- Carries a light plastic control box in the inner corner of a welded steel floor frame.
- Datum: the box's middle, seen from above. The box measures 50 mm in x and 88 mm in y.
- Frame: one rail's inner face is at x = -27.5 mm, the other's at y = 47 mm. The plate is joined to both.
- Box screws: two M3 from above, at (-14, -20) and (0, 17). They reach 3.6 mm below the box's underside.
- Floor: the frame stands flat on it, so nothing may project below the rails. The box's underside may be up to 8 mm above the floor.
- Load: the box and tugs on its leads.
- Mist and damp; 100 needed a year.

The plate only has to bridge a corner and hold two screws, so it is a flat blank of mild steel S235, laser cut.

It has the box's own footprint, 50 x 88 mm, but is moved 2.5 mm and 3 mm into the corner. Two of its edges then lie against the rails for welding, while the box keeps clear of the weld.

The thickness comes from the screws. At 4 mm, the M3 threads are tapped straight into the plate and engage over 3.6 mm, about seven turns. The tips stay 0.4 mm short of the floor, so no nuts are needed in a place that cannot be reached once the frame is screwed down. The corners are rounded to 3 mm.

The model, in build123d:

```python
"""Box plate."""

from build123d import *

TUBE = 25
BASE = 300
TAPPED_PLATE = 4
BOX_X = 40
BOX_Y = 78
BOX_W = 50
BOX_L = 88
BOX_SCREWS = ((-14, -20), (0, 17))

with BuildPart() as part:
    with BuildSketch() as outline:
        with Locations((TUBE / 2 - BOX_X, BASE / 2 - TUBE - BOX_Y)):
            Rectangle(BOX_W, BOX_L, align=(Align.MIN, Align.MAX))
        fillet(outline.vertices(), 3)
        with Locations(*BOX_SCREWS):
            Circle(1.5, mode=Mode.SUBTRACT)
    extrude(amount=TAPPED_PLATE)

result = part.part
```
